A locker door hangs on two hinges. This part is the fixed half of one, joining the pin to the door post.

All positions are from the pin's axis and the hinge's mid-height.

- Pin: 4.5 mm, with a 4.9 mm knurl over its top 10 mm that must grip here. It holds a stack 56 mm long.
- The moving half turns on the middle 27 mm of the pin.
- The post begins 4.3 mm back, and its face is 1.75 mm to the right. Its 3.5 mm holes are 13.8 mm back, 21 mm above and below mid-height. A door stop begins 24.3 mm back.
- With the door shut, the moving half's plate lies 0.25 mm left of the axis and must close freely.
- The pin can pull away from the post with 210 N.
- A damaged door must come off with hand tools, but not while locked.
- Volume: 32,000 a year.

The pull bends the plate along its fixing line, 13.8 mm from the pin. Taking out the holes at their widest leaves about 40 mm of plate: 210 x 13.8 / (40 x 1.5² / 6) = 193 MPa. Mild DC01 yields near 200, so the leaf is 1.5 mm S355. At this volume a progressive die makes it; it is tumbled and then powder coated with the door.

Two 14 mm knuckles leave 28 mm between them, 0.5 mm of play at each end of the moving half. They are curled to a 4.8 mm bore: free round the shank, 0.1 mm tight on the knurl. A 35 degree swage brings the knuckles back over the pin's axis while the plate lies flat on the post.

Two 3.5 mm holes are countersunk at 120 degrees, so the rivet heads sit flush and the other plate closes over them. That hides them when locked and leaves them open to a drill otherwise. A 3 mm pilot hole locates the plate.

The model, in CadQuery:

```python
"""Frame leaf. Countersunk, so that the door leaf closes over its rivets."""

from math import cos, radians, sin
import cadquery as cq

BEND_R = 1  # inside the door's folds
RIVET_HEAD = 6.7
RIVET_HOLE = 3.5
SINK_ANGLE = 120  # ISO 15980 countersunk blind rivet
REBATE = 20
SIDE_GAP = 3.5
DOOR_D = REBATE - 1
HINGE_L = 56
KNUCKLE_L = 14
LEAF_T = 1.5
PIN_D = 4.5
PIN_PLAY = 0.3
SWAGE, CURL = 35, 300  # the swage centres the knuckle over the door gap
LEAF_RIVET_Y, LEAF_RIVET_Z, JIG_HOLE = 9.5, 21, 3  # a riveter's 20 mm nose passes knuckle and stop
HINGE_Y = -4.3
LEAF_END = DOOR_D - BEND_R - HINGE_Y


def polar(radius, angle, centre=(0, 0)):
    a = radians(angle)
    return centre[0] + radius * cos(a), centre[1] + radius * sin(a)


def leaf_section():
    """The frame leaf about the pin's axis, and the y at which its flat plate begins."""
    r, a = (PIN_D + PIN_PLAY + LEAF_T) / 2, radians(SWAGE)
    neck = (r * cos(a) - r * (1 - cos(a)) - (SIDE_GAP - LEAF_T) / 2) / sin(a)
    root = 2 * r * sin(a) + neck * cos(a)
    inner, outer = r - LEAF_T / 2, r + LEAF_T / 2
    swage = ((SIDE_GAP - LEAF_T) / 2 + r, root)  # centre of the swage's bend
    section = (
        cq.Workplane("XY")
        .moveTo(*polar(inner, SWAGE - CURL))
        .threePointArc(polar(inner, SWAGE - CURL / 2), polar(inner, SWAGE))
        .lineTo(*polar(outer, 180 + SWAGE, swage))
        .threePointArc(polar(outer, 180 + SWAGE / 2, swage), polar(outer, 180, swage))
        .lineTo(SIDE_GAP / 2 - LEAF_T, LEAF_END)
        .lineTo(SIDE_GAP / 2, LEAF_END)
        .lineTo(*polar(inner, 180, swage))
        .threePointArc(polar(inner, 180 + SWAGE / 2, swage), polar(inner, 180 + SWAGE, swage))
        .lineTo(*polar(outer, SWAGE))
        .threePointArc(polar(outer, SWAGE - CURL / 2), polar(outer, SWAGE - CURL))
        .close()
    )
    return section, root


def make_leaf(*gaps):
    """A plate with a pilot hole, its knuckle cut away at each of gaps (z, length)."""
    section, root = leaf_section()
    leaf = section.extrude(HINGE_L / 2, both=True)
    for z, length in gaps:
        gap = (
            cq.Workplane("YZ")
            .center(root + LEAF_T - LEAF_END / 2, z)
            .rect(LEAF_END, length)
            .extrude(LEAF_END, both=True)
            .edges("|X")
            .fillet(LEAF_T / 2)
        )
        leaf = leaf.cut(gap)
    pilot = (
        cq.Workplane("YZ")
        .center(LEAF_RIVET_Y - HINGE_Y, 0)
        .circle(JIG_HOLE / 2)
        .extrude(LEAF_END, both=True)
    )
    return leaf.cut(pilot)


result = (
    make_leaf((0, HINGE_L - 2 * KNUCKLE_L))
    .copyWorkplane(cq.Workplane("ZY", origin=(SIDE_GAP / 2 - LEAF_T, LEAF_RIVET_Y - HINGE_Y, 0)))
    .pushPoints([(s * LEAF_RIVET_Z, 0) for s in (1, -1)])
    .cskHole(RIVET_HOLE, RIVET_HEAD, SINK_ANGLE)
)
```
